An artificial right foot needs a soft outer body that fills a shoe 265 mm long and 95 mm wide inside, with a heel 10 mm higher than the ball, and passes 1,200 N at the ball every step while its toes bend 20°. Measured from the vertical foot bolt and the height of the ball's tread, it encloses a rigid core 50 mm wide, reaching 38 mm back, 100 mm forward and 80 mm up, from which a 5 mm flexible tongue runs on to 151 mm forward, its end held in the mould by two 6 mm spacers of the same foam as the body, which stand on the mould's sole and stay in; a 68 × 48 mm steel flange with 16 mm corners sits on the core, and an oval cover of 104 × 60 mm lies at 84 mm. A softer heel cushion is bonded on below a plane that rises 40° rearward through a point 13 mm forward and 26 mm up, and covers the core's lower rear, which stands up to about 12.5 mm out through that plane; a 20 mm washer must reach the bolt from below, and 300 bodies are needed a year in wet and dusty use.

The body has to bend, cushion and keep water off the core, so it is polyurethane foam of 0.5 g/cm³ that forms its own skin. It is moulded directly round the core, which saves a glued joint between the two.

With its heel cushion the foot is 253 mm long and about 85 mm wide, inside the shoe's limits. The flat tread under the ball allows for the 10 mm heel rise. The top ends in the cover's 104 × 60 mm oval. The recess for the flange is 0.3 mm tight all round, so the foam seals against the steel.

A pin in the mould leaves the body's share of a 21 mm way to the bolt, enough for the washer; the rest lies in the cushion. The rear ends on the 40° plane, which is the gluing face for the cushion. Clefts between the toes and shallow nail recesses give the foot its look. The mould's parting line runs low round the forefoot and leaves a bead 0.5 mm proud.

The part in build123d (millimetres):

```python
"""Foot body."""

import functools
import math
from bisect import bisect
from itertools import accumulate
from build123d import *

LEAN, HEEL_DROP = 4, 8  # barefoot, the leg leans back off its 10 mm heel rise
LEG = Pos(0, 0, -HEEL_DROP) * Rot(0, LEAN, 0)
EDGE = 0.5
FOOT_ROWS = [
    (-189, -25, 4, 6, 14, 24, -12, 2.8),
    (-166, -34, 20, 2.5, 12, 25, -17, 2.8),
    (-135, -41, 36, -0.5, 11, 28, -18, 2.5),
    (-105, -44, 40, -0.5, 11, 35, -16, 2.3),
    (-80, -42, 40, 4, 14, 51, -10, 2.3),
    (-55, -37, 37, 10, 18, 77, -7, 2.3),
    (-28, -33, 33, 14, 23, 108, -3, 2.3),
    (5, -33, 33, 10, 28, 124, 0, 2.5),
    (30, -34, 32, 9, 34, 114, 1, 2.5),
    (64, -33, 29, 12, 44, 92, 2, 2.5),
]
TOE_END, HEEL_END = (10, 12, 12), (30, 20, 30)  # rounding in plan, above and below the parting line
SOLE_FULLNESS, ARCH = 3.2, (-35, 45, 8)  # the arch's middle and length, and how far it shifts the tread outward
FOOT_POLE, BEAD_WIDTH, BEAD_PROUD = (0, -8), 0.8, 0.5  # the mould leaves a bead along its parting line
FOOT_TOP, OVAL_LENGTH, OVAL_WIDTH, OVAL_END = 84, 104, 60, 24
CLEFTS = [(-129, -13), (-129, -1), (-126, 11), (-122, 21)]  # where the clefts between the toes begin
CLEFT_WIDTH, CLEFT_SINK, CLEFT_NOTCH, CLEFT_FADE = 2.2, 0.45, 6, 12
NAILS = [(-174, -22, 17, 14), (-180, -5, 9, 8), (-166, 10, 8, 7), (-153, 21, 7, 6), (-137, 30, 6, 5)]  # x, y, length, width
NAIL_DEPTH = 1.6
WEDGE_AT, WEDGE_SLOPE, SEAM_WIDTH, SEAM_PROUD = (-13, 26), 40, 1.4, 0.4
FOAM_GRIP = 0.3
ACCESS_D = 21
KEEL_TOP, KEEL_LAND, KEEL_WIDTH, KEEL_EDGE, KEEL_SHOULDER, KEEL_CORNER, KEEL_TIP = 80, 45, 50, 1, 12, 6, 2
KEEL_BACK_R, SHOULDER_PROUD = 26, 0.2  # the roundover cutter stays just clear of the flat faces
KEEL_BACK, KEEL_BACK_FOOT, KEEL_INSTEP, KEEL_NOSE = 39, 60, (-35, 40), -100  # the instep: where it leaves the top, and its slope
LAND_BACK, LAND_FRONT, KEEL_SLOPE, KEEL_KNEE, KEEL_RUN_OUT = 27, -24, 28, -68, 4
KEEL_GROOVE = ((-55, 42), (5, 67), 8, 2)  # from, to, width, depth: the foam keys into it
SLEEVE_FOOT_D, SLEEVE_HUB_D, SLEEVE_HUB, SLEEVE_RIM, TAKE_UP = 44, 24, 8, 3, 2
STRIP_THICKNESS = 3
STRIP_WIDTH = 46
STRIP_BEND = 4
STRIP_BACK = 23
STRIP_BACK_WIDTH = 32
STRIP_TOE = 30
PERFORATION_D, PERFORATIONS, HOLE_ROWS = 8, (18, 32), (-10, 10)
BELT_THICKNESS, BELT_WIDTH, BELT_SIDE, BELT_FROM, BELT_LENGTH, BELT_CORNER = 5, 46, -5, 3, 80, 8
BELT_MITRE = (24, 16)  # along and across: its outer corner follows the small toes, and 5 of foam or more covers it under every cleft
SPACER_THICKNESS, SPACER_LAP, SPACER_NOSE, SPACER_ABOVE, SPACER_BELOW, SPACER_SLOPE, SPACER_ROUND, SPACERS = 6, 7, 4, 9.5, 7.2, 10, 5, (-21, -7)
FLANGE_LENGTH, FLANGE_WIDTH, FLANGE_CORNER, FLANGE_THICKNESS = 68, 48, 16, FOOT_TOP - KEEL_TOP
PILOT_D, PILOT_LENGTH, PILOT_PLAY = 16, 9, 0.3
BOLT_CLEAR = 11


def tan(degrees):
    return math.tan(math.radians(degrees))


def between(rows, x):
    """The row at x, on curves that pass through the given rows and never overshoot them."""
    k = min(max(bisect(rows, (x,)) - 1, 0), len(rows) - 2)
    before, a, b, after = rows[max(k - 1, 0)], rows[k], rows[k + 1], rows[min(k + 2, len(rows) - 1)]
    h, out = b[0] - a[0], []
    t = (x - a[0]) / h
    for i in range(1, len(a)):
        rate = (b[i] - a[i]) / h
        beside = [(q[i] - p[i]) / (q[0] - p[0]) if p is not q else rate for p, q in ((before, a), (b, after))]
        p, q = (2 * r * rate / (r + rate) if r * rate > 0 else 0 for r in beside)
        out.append((1 + 2 * t) * (1 - t) ** 2 * a[i] + t * (1 - t) ** 2 * h * p + t * t * (3 - 2 * t) * b[i] + t * t * (t - 1) * h * q)
    return out


def skin(ribs, ruled=False):
    """A smooth solid over ribs that stand side by side all round; their first points lie in one plane, and so do their last."""
    count, rings = len(ribs), []
    panels = [(0, count // 4), (count // 4, count // 2), (3 * count // 4, count // 4)]  # first rib, and how many
    for ring in zip(*ribs):
        point = lambda k: Vector(ring[k % count])
        tangent = lambda k: (point(k + 1) - point(k - 1)) * (2 / 3) - (point(k + 2) - point(k - 2)) / 12
        rings.append(Wire([Edge.make_spline([point(k + i) for i in range(n + 1)], [tangent(k) * n, tangent(k + n) * n], parameters=[i / n for i in range(n + 1)], scale=False)
                           for k, n in panels]))
    return Solid.make_loft(rings, ruled)


def turned_section(*points):
    """Half the section of a round piece, from (radius, height) corners; a third number rounds the corner."""
    with BuildSketch(Plane.XZ) as section:
        with BuildLine():
            Polyline(*[p[:2] for p in points], close=True)
        make_face()
        for r, z, radius in (p for p in points if len(p) == 3):
            fillet(section.vertices().sort_by_distance((r, z, 0))[0], radius)
    return section.sketch


def flange_outline(grip=0.0):
    with BuildSketch() as flange:
        RectangleRounded(FLANGE_LENGTH - 2 * grip, FLANGE_WIDTH - 2 * grip, FLANGE_CORNER - grip)
    return flange.sketch


def rounding(distance, radius):
    return math.sqrt(1 - (1 - min(max(distance / radius, 0), 1)) ** 2)


def foot_height(x, y, side):
    """The skin's height above (side 1) or below (side -1) the parting line, and that line's; None outside the foot."""
    from_toe, from_heel = x - FOOT_ROWS[0][0], FOOT_ROWS[-1][0] - x
    if min(from_toe, from_heel) <= 0:
        return None
    inner, outer, sole, parting, crown, ridge, fullness = between(FOOT_ROWS, x)
    plan, above, below = (rounding(from_toe, toe) * rounding(from_heel, heel) for toe, heel in zip(TOE_END, HEEL_END))
    middle, half = (inner + outer) / 2, (outer - inner) / 2
    across = (y - middle) / (half * plan)
    if abs(across) >= 1:
        return None
    if side > 0:
        rise, shift = (crown - parting) * above, ridge - middle
    else:
        rise, shift, fullness = (sole - parting) * below, ARCH[2] * math.exp(-(((x - ARCH[0]) / ARCH[1]) ** 2)), SOLE_FULLNESS
    shift /= half
    return rise * (1 - abs((across - shift) / (1 - shift * across)) ** fullness) ** (1 / fullness), parting


OVAL_FLANK = (OVAL_LENGTH**2 / 4 + OVAL_WIDTH**2 / 4 - OVAL_LENGTH * OVAL_END) / (OVAL_WIDTH - 2 * OVAL_END)
OVAL_NORMAL = Vector(OVAL_LENGTH / 2 - OVAL_END, OVAL_FLANK - OVAL_WIDTH / 2).normalized()  # where an end meets a flank


def oval():
    """The foot's flat top: four arcs."""
    a, b = OVAL_LENGTH / 2, OVAL_WIDTH / 2
    meet = Vector(a - OVAL_END, 0) + OVAL_NORMAL * OVAL_END
    corners = [(meet.X, -meet.Y), (meet.X, meet.Y), (-meet.X, meet.Y), (-meet.X, -meet.Y)]
    with BuildSketch() as top:
        with BuildLine():
            for k, middle in enumerate([(a, 0), (0, b), (-a, 0), (0, -b)]):
                ThreePointArc(corners[k], middle, corners[(k + 1) % 4])
        make_face()
    return top.sketch


CLEFT_RAYS = [(math.atan2(y - FOOT_POLE[1], FOOT_POLE[0] - x), math.dist((x, y), FOOT_POLE)) for x, y in CLEFTS]
SOLE_POINTS, UPPER_POINTS = 18, 30


def foot_rib(angle, top):
    """Points from the middle of the sole, out round the parting line and up to the oval; angle 0 runs along the toes."""
    at = lambda r: (FOOT_POLE[0] - r * math.cos(angle), FOOT_POLE[1] + r * math.sin(angle))
    rim, beyond = 0.0, -2.0 * FOOT_ROWS[0][0]
    while beyond - rim > 1e-7:
        r = (rim + beyond) / 2
        rim, beyond = (r, beyond) if foot_height(*at(r), 1) else (rim, r)
    ankle = (top & Edge.make_line(at(0), at(OVAL_LENGTH))).edge().length
    sole_middle, halves = sum(foot_height(*FOOT_POLE, -1)), []
    for side, count in ((-1, SOLE_POINTS), (1, UPPER_POINTS)):
        path = []
        for k in range(301):
            r = rim - (rim - 2) * (k / 300) ** 2.5
            rise, parting = foot_height(*at(r), side)
            if rise + parting > FOOT_TOP:  # the wall is drawn in or out to meet the oval
                last, low = path[-1]
                path.append((last + (r - last) * (FOOT_TOP - low) / (rise + parting - low), FOOT_TOP))
                path = [(r + (ankle - path[-1][0]) * (max(z - path[0][1], 0) / (FOOT_TOP - path[0][1])) ** 2, z) for r, z in path]
                break
            clefts = [(1 / (1 + ((angle - a) * r / CLEFT_WIDTH) ** 2), max(r - root, 0)) for a, root in CLEFT_RAYS]
            sink = sum(near * CLEFT_SINK * math.tanh((run / CLEFT_FADE) ** 1.5) for near, run in clefts)
            notch = sum(near * CLEFT_NOTCH * (run / (run + rim - r)) ** 3 for near, run in clefts if run)
            path.append((r - notch, parting + rise * (1 - sink * (1 if side > 0 else 0.3))))
        run = [0, *accumulate(map(math.dist, path, path[1:]))]
        spots = []
        for k in range(count + 1):
            s = 0.9 * k + (run[-1] - 0.9 * count) * math.sin(math.pi / 2 * (k / count) ** 1.25) ** 2
            i = min(bisect(run, s) - 1, len(path) - 2)
            spots.append([p + (q - p) * (s - run[i]) / (run[i + 1] - run[i]) for p, q in zip(path[i], path[i + 1])])
        halves.append(spots)
    sole, upper = halves
    sole[-1][1] = sole_middle
    return [(*at(r), z) for r, z in sole[:0:-1] + upper]


@functools.cache
def foot_ribs():
    """The ribs stand closest at the toes."""
    top, middle, count, crowding = oval().face(), sum(a for a, _ in CLEFT_RAYS) / len(CLEFTS), 136, 4.2
    return [foot_rib(middle + math.pi * math.sinh(crowding * (2 * k / count - 1)) / math.sinh(crowding), top) for k in range(count)]


@functools.cache
def foot_skin():
    """The whole foot, heel wedge included, with flat treads under ball and heel."""
    with BuildPart() as foot:
        add(skin(foot_ribs()))
        with BuildSketch(Plane(LEG.inverse())):
            Rectangle(-3 * FOOT_ROWS[0][0], 3 * OVAL_WIDTH)
        extrude(amount=-HEEL_DROP, mode=Mode.SUBTRACT)
    return foot.part


def parting_bead():
    """A thin layer along the parting line, whose edge stands proud of the skin from the toes to the heel wedge."""
    rim = [Vector(rib[SOLE_POINTS][:2]) for rib in foot_ribs()]
    outward = lambda k: Axis.Z.direction.cross(rim[(k + 1) % len(rim)] - rim[k - 1]).normalized()
    line = [Vector(x, between(FOOT_ROWS, x)[3]) for x in range(FOOT_ROWS[0][0] - 2, 0, 5)]
    upper, lower = ([p + (0, side * BEAD_WIDTH / 2) for p in line] for side in (1, -1))
    with BuildPart() as bead:
        with BuildSketch():
            with BuildLine():
                Spline(*[p + outward(k) * BEAD_PROUD for k, p in enumerate(rim)], periodic=True)
            make_face()
        extrude(amount=KEEL_LAND)
        with BuildSketch(Plane.XZ):
            with BuildLine():
                Spline(*upper)
                Spline(*lower)
                Line(upper[0], lower[0])
                Line(upper[-1], lower[-1])
            make_face()
        extrude(amount=OVAL_WIDTH, both=True, mode=Mode.INTERSECT)
        split(bisect_by=WEDGE_PLANE.offset(SEAM_WIDTH / 2), keep=Keep.TOP)
    return bead.part


@functools.cache
def nail_recesses():
    with BuildPart() as nails:
        for x, y, length, width in NAILS:
            point, normal = foot_skin().find_intersection_points(Axis((x, y, FOOT_TOP), (0, 0, -1)))[0]
            with BuildSketch(Plane(origin=point, x_dir=normal.cross(Axis.Y.direction), z_dir=normal).offset(-NAIL_DEPTH * width / NAILS[0][3])):
                RectangleRounded(length, width, 0.4 * width)
            extrude(amount=3, dir=(0, 0, 1))
    return nails.part


WEDGE_PLANE = Plane(origin=(WEDGE_AT[0], 0, WEDGE_AT[1]), x_dir=(1, 0, tan(WEDGE_SLOPE)), z_dir=(-tan(WEDGE_SLOPE), 0, 1))
KNEE = Vector(KEEL_KNEE, KEEL_LAND - (LAND_FRONT - KEEL_KNEE) * tan(KEEL_SLOPE))
LAND = Pos(0, 0, KEEL_LAND) * Rot(0, 180, 0)
RAMP = Pos(LAND_FRONT, 0, KEEL_LAND) * Rot(0, 180 - KEEL_SLOPE, 0)
RUN_OUT = Pos(KNEE.X, 0, KNEE.Y) * Rot(0, 180 - KEEL_RUN_OUT, 0)
BELT_AT, SLEEVE_AT = RUN_OUT * Pos(BELT_FROM, 0, STRIP_THICKNESS), Pos(0, 0, KEEL_LAND - STRIP_THICKNESS)
SLEEVE_LENGTH = STRIP_THICKNESS + KEEL_TOP - KEEL_LAND - PILOT_LENGTH - TAKE_UP


def keel_profile():
    """The keel seen from the side, in x and z."""
    nose_low = (KEEL_NOSE, KNEE.Y - (KEEL_KNEE - KEEL_NOSE) * tan(KEEL_RUN_OUT))
    nose_high = (KEEL_NOSE, KEEL_TOP - (KEEL_INSTEP[0] - KEEL_NOSE) * tan(KEEL_INSTEP[1]))
    corners = [((KEEL_BACK, KEEL_TOP), KEEL_TIP), ((KEEL_INSTEP[0], KEEL_TOP), KEEL_TIP), (nose_high, KEEL_TIP), (nose_low, KEEL_TIP), (KNEE, STRIP_BEND),
               ((LAND_FRONT, KEEL_LAND), STRIP_BEND + STRIP_THICKNESS), ((LAND_BACK, KEEL_LAND), KEEL_CORNER), ((KEEL_BACK, KEEL_BACK_FOOT), KEEL_CORNER)]
    with BuildSketch() as side:
        with BuildLine():
            Polyline(*[c for c, _ in corners], close=True)
        make_face()
        for corner, radius in corners:
            fillet(side.vertices().sort_by_distance(Vector(corner))[0], radius)
    return side.sketch


INSTEP = Pos(KEEL_INSTEP[0], 0, KEEL_TOP) * Rot(0, -KEEL_INSTEP[1], 0)


@functools.cache
def keel_body():
    """The keel's outside, with the grooves that the foam keys into."""
    start, end, groove_width, groove_depth = KEEL_GROOVE
    with BuildPart() as keel:
        with BuildSketch(Plane.XZ):
            add(keel_profile())
        extrude(amount=KEEL_WIDTH / 2, both=True)
        chamfer([e for f in keel.faces().filter_by(Plane.XZ) for e in f.edges()], KEEL_EDGE)
        with BuildSketch(Plane(INSTEP * Plane.YZ.location)):
            Rectangle(2 * KEEL_WIDTH, 2 * KEEL_SHOULDER)
            with Locations((0, SHOULDER_PROUD - KEEL_WIDTH / 2)):
                RectangleRounded(KEEL_WIDTH + 2 * SHOULDER_PROUD, KEEL_WIDTH, KEEL_SHOULDER, mode=Mode.SUBTRACT)
        extrude(amount=-KEEL_NOSE, both=True, mode=Mode.SUBTRACT)
        with BuildSketch():
            Rectangle(KEEL_WIDTH, 2 * KEEL_WIDTH, align=(Align.MIN, Align.CENTER))
            with Locations((KEEL_BACK - 1 - KEEL_BACK_R, 0)):
                Circle(KEEL_BACK_R, mode=Mode.SUBTRACT)
                Rectangle(KEEL_WIDTH, 2 * KEEL_WIDTH, align=(Align.MAX, Align.CENTER), mode=Mode.SUBTRACT)
        extrude(amount=FOOT_TOP, mode=Mode.SUBTRACT)
        for side in (1, -1):
            with BuildSketch(Plane.XZ.offset(side * KEEL_WIDTH / 2)):
                SlotCenterPoint((Vector(start) + Vector(end)) / 2, end, groove_width)
            extrude(amount=groove_depth, both=True, mode=Mode.SUBTRACT)
    return keel.part


def sleeve_section(bore=BOLT_CLEAR):
    """From the face of its broad foot, which lies under the strip."""
    body, foot = (PILOT_D - PILOT_PLAY) / 2, SLEEVE_FOOT_D / 2
    return turned_section((bore / 2, SLEEVE_LENGTH), (body - EDGE, SLEEVE_LENGTH), (body, SLEEVE_LENGTH - EDGE), (body, 0), (foot, 0), (foot, -SLEEVE_RIM),
                          (SLEEVE_HUB_D / 2, -SLEEVE_HUB), (bore / 2, -SLEEVE_HUB))


@functools.cache
def strip_body():
    """The strip that lies along the keel's underside, with its perforations."""
    def line(depth):
        places = [LAND * Pos(-STRIP_BACK, 0, depth), RAMP * Pos(depth * tan(KEEL_SLOPE / 2), 0, depth),
                  RUN_OUT * Pos(-depth * tan((KEEL_SLOPE - KEEL_RUN_OUT) / 2), 0, depth), RUN_OUT * Pos(STRIP_TOE, 0, depth)]
        return [Vector(p.position.X, p.position.Z) for p in places]

    upper, lower, outside = line(0), line(STRIP_THICKNESS), STRIP_BEND + STRIP_THICKNESS
    with BuildPart() as strip:
        with BuildSketch(Plane.XZ) as side:
            with BuildLine():
                Polyline(*upper, *lower[::-1], close=True)
            make_face()
            for corner, radius in ((upper[1], outside), (upper[2], STRIP_BEND), (lower[1], STRIP_BEND), (lower[2], outside)):
                fillet(side.vertices().sort_by_distance(corner)[0], radius)
        extrude(amount=STRIP_WIDTH / 2, both=True)
        chamfer(strip.edges().filter_by(Axis.Z).group_by(Axis.X)[-1], (STRIP_WIDTH - STRIP_BACK_WIDTH) / 2)
        with Locations(*[RAMP * Pos(x, y, 0) for x in PERFORATIONS for y in HOLE_ROWS]):
            Hole(PERFORATION_D / 2, 2 * STRIP_THICKNESS)
    return strip.part


def belting_blank():
    with BuildSketch() as blank:
        with Locations((0, BELT_SIDE)):
            Rectangle(BELT_LENGTH, BELT_WIDTH, align=(Align.MIN, Align.CENTER))
        corner = Vector(BELT_LENGTH, BELT_SIDE + BELT_WIDTH / 2)
        Polygon(corner, corner - (BELT_MITRE[0], 0), corner - (0, BELT_MITRE[1]), align=None, mode=Mode.SUBTRACT)
        fillet(blank.vertices().sort_by(Axis.X)[2:], BELT_CORNER)
    return blank.sketch


SPACER_PLACES = [BELT_AT * Pos(BELT_LENGTH, y + SPACER_THICKNESS / 2, 0) * Rot(90, 0, 0) for y in SPACERS]


def spacer_blank():
    """From the belting's upper front edge, with y toward the sole."""
    foot = lambda x: (x, BELT_THICKNESS + SPACER_BELOW - x * tan(SPACER_SLOPE))
    with BuildSketch() as blank:
        Polygon((-SPACER_LAP, -SPACER_ABOVE), (SPACER_NOSE, -SPACER_ABOVE), foot(SPACER_NOSE), foot(-SPACER_LAP), align=None)
        fillet(blank.vertices().group_by(Axis.Y)[0], SPACER_ROUND)
        Rectangle(2 * SPACER_LAP, BELT_THICKNESS, align=(Align.MAX, Align.MIN), mode=Mode.SUBTRACT)
    return blank.sketch


def make_belting_spacer():
    with BuildPart() as spacer:
        extrude(spacer_blank(), amount=SPACER_THICKNESS)
    return spacer.part


@functools.cache
def foot_core():
    """All that stands in the mould when the foot is foamed: keel, strip, sleeve, belting and spacers."""
    with BuildPart() as core:
        add(keel_body())
        add(strip_body())
        revolve(SLEEVE_AT * sleeve_section(bore=0), Axis.Z)
        extrude(BELT_AT * belting_blank(), amount=BELT_THICKNESS)
        with Locations(*SPACER_PLACES):
            add(make_belting_spacer())
    return core.part


def sole_pin():
    """The mould's pin, which leaves the way to the bolt."""
    with BuildPart() as pin:
        Cylinder(ACCESS_D / 2, SLEEVE_AT.position.Z - SLEEVE_HUB, align=(Align.CENTER, Align.CENTER, Align.MIN))
    return pin.part


@functools.cache
def foot_outside():
    with BuildPart() as foot:
        add(foot_skin())
        split(bisect_by=WEDGE_PLANE, keep=Keep.TOP)
        seat = foot.faces().filter_by(WEDGE_PLANE).sort_by(SortBy.AREA)[-1]
        extrude(scale(seat, 1 + 2 * SEAM_PROUD / OVAL_WIDTH, about=seat.center(), mode=Mode.PRIVATE).face(), amount=SEAM_WIDTH, dir=WEDGE_PLANE.z_dir)
        add(parting_bead())
        add(nail_recesses(), mode=Mode.SUBTRACT)
        add(sole_pin(), mode=Mode.SUBTRACT)
        with BuildSketch(Plane.XY.offset(KEEL_TOP)):
            add(flange_outline(FOAM_GRIP))
        extrude(amount=2 * FLANGE_THICKNESS, mode=Mode.SUBTRACT)
    return foot.part


with BuildPart() as foot:
    add(foot_outside())
    add(foot_core(), mode=Mode.SUBTRACT)

result = foot.part
```
